We need the fixed half of a telescopic mast, 200 a year. Heights are from its lower end, widths from its centre line. On the back, pivot bearings sit at 276 and 1,552 mm, with M10 screws 91 mm out and 95 mm apart in height; a winch plate takes M8 screws at 838 mm, on a 190 × 226 mm pattern. On the front, rail blocks at 1,350 and 1,720 mm take M5 screws 46.5 and 99.5 mm out and 40 mm apart in height. The moving half runs 30 mm in front. A buffered post on it, 30 mm across and 14 mm left of centre, reaches 15 mm behind this part's front face. At full height it meets a like post on this part, held from behind by an M8 screw at 1,741 mm. The moving half's rail screws, 73 mm out at 60 mm pitch, must be tightened from behind. Its buffers land on the top end, at 1,780 mm. The back also carries a rope sheave's bracket, by M5 screws at 1,753 and 1,770 mm, a rope keeper, by M5 at 1,191 mm, and sensors, by M4 between 1,315 and 1,368 mm. The right side carries a home switch, by M3 at 95 mm, a gas spring, by M6 at 700 mm, and a guard, by M5 at 780 and 920 mm. Bending reaches 300 N m, outdoors and wet. Mill tables take about a metre.

Threads and stiffness shape this section, not strength: 300 N m on about 36,000 mm³ is only 8 MPa. An extrusion puts metal exactly where the screws go and needs no long milling. At 356 m a year the die is worth having.

The profile is 218 × 40 mm in 6063-T6. Each side is a hollow chord. Its outer wall is 27 mm thick, for the M10, M8 and outer M5 screws, and its inner wall is 12 mm, for the inner M5 row. Between them a void of 29 × 24 mm saves weight. An 8 mm web joins the chords at the back and leaves an 82 mm channel open to the front, in which the moving post travels.

The bar is sawn to 1,780 mm, then drilled and tapped in a jig. Two rows of 29 holes, 5 mm across, go right through at 73 mm, so a key reaches the rail screws beyond. It is anodised.

The model, in build123d:

```python
"""Fixed stage. It stands on z = 0; the constants give heights above the floor, which lies 50 mm below its lower end."""

from build123d import *

UP = (0, 0, 1)
RIGHT = (1, 0, 0)
FORE = (0, 1, 0)
AFT = (0, -1, 0)
SIDES = (-1, 1)


def grid(x, y, centre=(0, 0)):
    """The four corners of a rectangle x by y."""
    return [(centre[0] + i * x / 2, centre[1] + j * y / 2) for i in SIDES for j in SIDES]


def row(count, pitch, centre=0):
    return [centre + (k - (count - 1) / 2) * pitch for k in range(count)]


CLEAR = {3: 3.4, 4: 4.5, 5: 5.5, 6: 6.6, 8: 9, 10: 11}
ROPE_X = 32
UCP204 = dict(bore=20, high=33.3, long=127, bolts=95, foot=14, hub=31.7, ring=28.2, short=12.7, far=18.3)
MAST_Y, MAST_W, MAST_T = 620, 218, 40
MAST_BOTTOM, MAST_TOP = 50, 1830
MAST_CHANNEL_W, MAST_WEB, MAST_VOID = 82, 8, (53, 82)
MAST_GROOVES, GROOVE_W, GROOVE_DEEP = (61, 87), 2, 0.6
MAST_ROW_D, MAST_ROW_TOP, MAST_ROW_COUNT = 5, 1785, 29  # a key reaches the back rails' screws through these holes
SPARE_D, SPARE_X, SPARE_Z = 4, (62, 100), (1180, 1274, 1450)
BEARING_X = 91
PLUMB_Z = 326
STRUT_Z = 1602
GAS_SPRING_RISE = 11  # ball's middle above the bracket
GAS_SPRING_TH = 6  # stud's thread
GAS_SPRING_TL = 12.5  # length of the stud's thread
GAS_HEAD = (MAST_W / 2 + GAS_SPRING_RISE, MAST_Y + MAST_T / 2, 750)
RAIL_PITCH = 60
RAIL_X = 73
FLANGED_HOLES = (40, 53)
FLANGED_Z = (1400, 1770)
FLANGED_SCREWS = [(x, z) for s in SIDES for high in FLANGED_Z for z, x in grid(*FLANGED_HOLES, (high, s * RAIL_X))]
STAGE_BOTTOM = 635
BUFFER_D = 30
BUFFER_Z = 2435
LOW_STOP_Z = STAGE_BOTTOM + 35
POST_X, POST_Z = -14, 1791
STAGE_DOWN = BUFFER_Z - BUFFER_D / 2 - MAST_TOP
HEAD_SCREW_Z = (MAST_TOP - 27, MAST_TOP - 10)
CARRIAGE_Z = 2374
CHEEK_H = 100
BLADE_DOWN = CARRIAGE_Z - CHEEK_H / 2 - BUFFER_D / 2 - LOW_STOP_Z
LIFT_DOWN = BLADE_DOWN + STAGE_DOWN
WINCH_PLATE_Z = 888
WINCH_PLATE_SCREWS = (190, 226)
GUARD_SCREWS = [(MAST_Y + MAST_T / 2, z) for z in (830, 970)]
KEEPER_Z = 1241
KEEPER_SCREWS = row(2, 95)
JUNCTION = (-23, 1408, 58, 35, 30)
INCLINOMETER = (-23, 1365, 58, 40, 24)
SENSOR_SCREWS = row(2, 22)
SADDLE_X = -98
SADDLE_SCREWS = row(2, 20)
PROX_HOLES = row(2, 14, 11)
HOME_OFF = 10  # the home switch stands so far off this part's side, on spacers
HOME_SWITCH = (MAST_W / 2 + HOME_OFF, MAST_Y + 16, CARRIAGE_Z - LIFT_DOWN)
MAST_HOLES = [
    ("back", [(s * RAIL_X, MAST_ROW_TOP - k * RAIL_PITCH) for s in SIDES for k in range(MAST_ROW_COUNT)], MAST_ROW_D, MAST_T + 4, False),
    ("back", [(s * x, z) for s in SIDES for x in SPARE_X for z in SPARE_Z], SPARE_D, MAST_WEB + 4, False),
    ("back", [spot for z in (PLUMB_Z, STRUT_Z) for spot in grid(2 * BEARING_X, UCP204["bolts"], (0, z))], 10, 22, True),
    ("back", grid(*WINCH_PLATE_SCREWS, (0, WINCH_PLATE_Z)), 8, 22, True),
    ("back", [(x, KEEPER_Z) for x in KEEPER_SCREWS], 5, 17, True),
    ("back", [(ROPE_X, z) for z in HEAD_SCREW_Z], 5, MAST_WEB + 5, True),
    ("back", [(box[0] + x, box[1]) for box in (JUNCTION, INCLINOMETER) for x in SENSOR_SCREWS], 4, MAST_WEB + 5, True),
    ("back", [(SADDLE_X, JUNCTION[1] + z) for z in SADDLE_SCREWS], 4, 13, True),
    ("back", [(POST_X, POST_Z), JUNCTION[:2]], CLEAR[8], MAST_WEB + 4, False),
    ("front", FLANGED_SCREWS, 5, 15, True),
    ("right", GUARD_SCREWS, 5, 13, True),
    ("right", [GAS_HEAD[1:]], GAS_SPRING_TH, GAS_SPRING_TL + 5, True),
    ("right", [(HOME_SWITCH[1] + y, HOME_SWITCH[2]) for y in PROX_HOLES], 3, 12, True),
]


def at(point, z=UP, x=None):
    """The place whose origin is the point and whose z and x run the given ways."""
    return Plane(point, x or (FORE if abs(z[0]) == 1 else RIGHT), z).location


def stage_mouths(face, spots, width, thickness, back, bottom):
    """Where holes enter a stage, in its own coordinates: each a place whose z points out of the metal."""
    if face in ("back", "front"):
        return [at((x, 0 if face == "back" else thickness, z - bottom), AFT if face == "back" else FORE) for x, z in spots]
    side = 1 if face == "right" else -1
    return [at((side * width / 2, y - back, z - bottom), (side, 0, 0)) for y, z in spots]


def mast_mouths(face, spots):
    return stage_mouths(face, spots, MAST_W, MAST_T, MAST_Y, MAST_BOTTOM)


def fixed_stage_section():
    """Back on y = 0, a channel open to the front for the moving half's post, a hollow chord each side."""
    with BuildSketch() as section:
        RectangleRounded(MAST_W, MAST_T, 1, align=(Align.CENTER, Align.MIN))
        with Locations((0, MAST_WEB)):
            RectangleRounded(MAST_CHANNEL_W, 2 * MAST_T, 2, align=(Align.CENTER, Align.MIN), mode=Mode.SUBTRACT)
        with Locations(*[(s * sum(MAST_VOID) / 2, MAST_T / 2) for s in SIDES]):
            RectangleRounded(MAST_VOID[1] - MAST_VOID[0], MAST_T - 2 * MAST_WEB, 2, mode=Mode.SUBTRACT)
        with Locations(*[(s * x, 0) for s in SIDES for x in MAST_GROOVES]):
            Polygon((-GROOVE_W / 2, 0), (GROOVE_W / 2, 0), (0, GROOVE_DEEP), align=None, mode=Mode.SUBTRACT)
    return section.sketch


with BuildPart() as stage:
    extrude(fixed_stage_section(), MAST_TOP - MAST_BOTTOM)
    for face, spots, size, depth, _ in MAST_HOLES:
        with Locations(*mast_mouths(face, spots)):
            Hole(size / 2, depth)

result = stage.part
```
